Background: this part joins a prosthetic hand's frame to its wrist and turns in the wrist bearing. Heights are from the wrist ring's underside, on the wrist's axis.

- Bearing: acetal sleeve, 27.95 mm bore in place, from 8.5 to 19 mm; its thrust face is at 20.7 mm. A thrust bush of the same bore lies from -0.4 to 3 mm.
- A dry brake shoe, 8 mm across, presses on the journal at 14 mm with up to 500 N.
- Two frame plates, inner faces 33 mm apart, lean 6 degrees sideways about a point at 21 mm. Each has two M3 screws at ±3.2 mm and two 3 mm dowels at ±8.5 mm, at 26 mm height.
- A retainer closes the underside at -0.5 mm and carries 98 N, on four M3 screws.
- A cable guide, 15.9 mm across, passes through the middle; its flange is 17.4 × 1.5 mm, at the underside.
- Keep it light. 300 a year.

The journal needs a round, hard surface and the head needs leaning flats. So I turn it from 6061 bar, mill the head on an angle plate and hard anodise it against the shoe.

The journal is 27.75 mm, which leaves 0.16 mm of play after anodising. The head keeps only two cheeks, 23 mm wide and 6.5 mm thick, with a 20 mm channel between them for the cable. An 8 mm dowel fills a cheek and a 1.5 mm plate exactly. The dowel holes are reamed to 2.98 mm for a press fit. They and the tapped holes must be plugged for the anodising, which would close the dowel holes to 2.94 mm.

The bore is 16 mm, with a 17.6 mm pocket for the guide's flange. The retainer's screws sit at a radius of 11.3 mm, midway between that pocket and the journal, with about 1 mm of wall on each side. Above their threads a 23 mm relief takes out 1,390 mm³, nearly 4 g.

CAD program (CadQuery, mm):

```python
"""Wrist spigot. Turns in the wrist ring and carries the frame on the two cheeks of its head; the cable guide lines its bore"""

import math
import cadquery as cq

JOURNAL_D = 28
WRIST_FIT = 0.25  # pressing the acetal in takes 0.05 of it, the hard anodising 0.04, and warmth to 50 C 0.03
SPIGOT_D, SPIGOT_BORE, SPIGOT_END = JOURNAL_D - WRIST_FIT, 16, -0.5
HEAD_W, HEAD_D, HEAD_FROM, HEAD_TO, HEAD_FLOOR, CHANNEL_W = 23, 43, 20.75, 29.75, -2.5, 20  # its flats and its channel lean with the hand
RELIEF_D, RELIEF_FROM, RELIEF_TO = 23, 9, 15.5  # lightens the spigot
RETAINER_SCREW_R = 11.3
RETAINER_ANGLES = [pair + side for pair in (-29, 151) for side in (-23, 23)]
GUIDE_FLANGE_D, GUIDE_FLANGE_T = 17.6, 1.5  # shut in between the spigot and the retainer
TILT, HAND_Z = 6, 21  # the knuckle line rises towards the index finger
FRAME_Y = 16.5  # the inner faces of the two frame plates lie this far each side of the wrist
FOOT_SCREW_X = 3.2
FOOT_DOWEL_X = 8.5
FOOT_Z = 5
FOOT_SEAT_D = 2.98
LEAD_IN = 0.5
TAP_DRILL = {3: 2.5, 4: 3.3}
DRILL_POINT = math.tan(math.radians(31))
THREAD_L = 6
UNDER_THREAD = 1.5
CHEEK_T = FRAME_Y - CHANNEL_W / 2


def polar(r, angle):
    return r * math.cos(math.radians(angle)), r * math.sin(math.radians(angle))


def lean(tool):
    """Moves a tool from the hand's frame to its place on the wrist."""
    return tool.rotate((0, 0, 0), (1, 0, 0), TILT).translate((0, 0, HAND_Z))


def feet(side, x=FOOT_SCREW_X):
    """The two screws, or the two dowels, that hold a frame plate to the spigot."""
    z = FOOT_Z / math.cos(math.radians(TILT)) - side * FRAME_Y * math.tan(math.radians(TILT))
    return [(-x, z), (x, z)]


def tapped(d, thread):
    """A blind tapped hole going up from the origin: the thread, the drilled hole under it, and the drill's point."""
    core, drilled = TAP_DRILL[d] / 2, thread + UNDER_THREAD
    corners = [(0, 0), (d / 2, 0), (d / 2, thread), (core, thread), (core, drilled), (0, drilled + core * DRILL_POINT)]
    return cq.Workplane("XZ").polyline(corners).close().revolve(360, (0, 0), (0, 1))


def foot_holes(side, x, d):
    """The holes for the frame's screws or dowels, two in each flat of the spigot."""
    return lean(
        cq.Workplane("XZ", origin=(0, side * FRAME_Y, 0))
        .pushPoints(feet(side, x))
        .circle(d / 2)
        .extrude(CHEEK_T + 1, both=True)
    )


# the turned piece, its two ends chamfered
spigot = (
    cq.Workplane("XZ")
    .polyline([
        (SPIGOT_BORE / 2, SPIGOT_END),
        (SPIGOT_D / 2 - LEAD_IN, SPIGOT_END),
        (SPIGOT_D / 2, SPIGOT_END + LEAD_IN),
        (SPIGOT_D / 2, HEAD_FROM),
        (HEAD_D / 2, HEAD_FROM),
        (HEAD_D / 2, HEAD_TO - LEAD_IN),
        (HEAD_D / 2 - LEAD_IN, HEAD_TO),
        (SPIGOT_BORE / 2, HEAD_TO),
    ])
    .close()
    .revolve(360, (0, 0), (0, 1))
)
relief = cq.Workplane("XY", origin=(0, 0, RELIEF_FROM)).circle(RELIEF_D / 2).extrude(RELIEF_TO - RELIEF_FROM)
flange_seat = cq.Workplane("XY", origin=(0, 0, SPIGOT_END)).circle(GUIDE_FLANGE_D / 2).extrude(GUIDE_FLANGE_T)
spigot = spigot.cut(relief).cut(flange_seat)

# all of the head but its two cheeks
around_cheeks = (
    cq.Workplane("XY", origin=(0, 0, HEAD_FLOOR))
    .circle(HEAD_D)
    .rarray(1, 2 * FRAME_Y - CHEEK_T, 1, 2)
    .rect(HEAD_W, CHEEK_T)
    .extrude(HEAD_TO)
)
spigot = spigot.cut(lean(around_cheeks))

for angle in RETAINER_ANGLES:
    spigot = spigot.cut(tapped(3, THREAD_L).translate((*polar(RETAINER_SCREW_R, angle), SPIGOT_END)))

for side in (-1, 1):
    spigot = spigot.cut(foot_holes(side, FOOT_SCREW_X, 3))  # M3, right through
    spigot = spigot.cut(foot_holes(side, FOOT_DOWEL_X, FOOT_SEAT_D))  # reamed right through

result = spigot
```
